Where an arm of an outdoor drone joins the body, three leads pass through a round bore, 36 mm across and 19 mm long, and water and dust must not follow them. Measured from the bore's axis, two 8 mm leads lie 8 mm above and below it and a 4 mm lead lies 10 mm to one side. The leads already have their end fittings when this part goes in, and these are too big for a close hole. Each drone has six such bores, which makes 360 parts a year.

The seal has to go round leads that are already finished, so each hole is slit out to the rim. A flat disc does this and can be laser-cut from 6 mm EPDM sheet, which stands weather and needs no mould.

The disc is 37.6 mm across for a 36 mm bore. The holes are 8.5 and 4.5 mm, half a millimetre over the leads, so that the rubber goes on without a fight. Pressing the disc into the bore takes about 92 mm2 from its face. The gaps round the leads and the 0.4 mm slits add up to only about 24 mm2, so they close, and the rest bulges out at the faces.

At 6 mm thick, the disc fits well within the 19 mm of bore.

The part in FreeCAD (millimetres):

```python
"""Cable seal. Slit to each hole, so that it goes round the finished leads; the bore squeezes the slits shut."""

import math
import FreeCAD as App
import Part
from FreeCAD import Vector

CABLE_BORE = 36
SEAL_T = 6
SEAL_SQUEEZE = 1.6
SEAL_SLIT = 0.4
POWER_D = 8
SIGNAL_D = 4
LANES = ((0, 8), (0, -8), (-10, 0))  # two power leads and the signal lead, from the bore's axis

seal = Part.makeCylinder((CABLE_BORE + SEAL_SQUEEZE) / 2, SEAL_T)
for (x, y), d in zip(LANES, (POWER_D, POWER_D, SIGNAL_D)):
    hole = Part.makeCylinder(d / 2 + 0.25, SEAL_T)
    slit = Part.makeBox(CABLE_BORE / 2, SEAL_SLIT, SEAL_T, Vector(0, -SEAL_SLIT / 2, 0))
    lane = hole.fuse(slit)
    lane.rotate(Vector(0, 0, 0), Vector(0, 0, 1), math.degrees(math.atan2(y, x)))
    lane.translate(Vector(x, y, 0))
    seal = seal.cut(lane)

result = seal.removeSplitter()
Part.show(result)
```
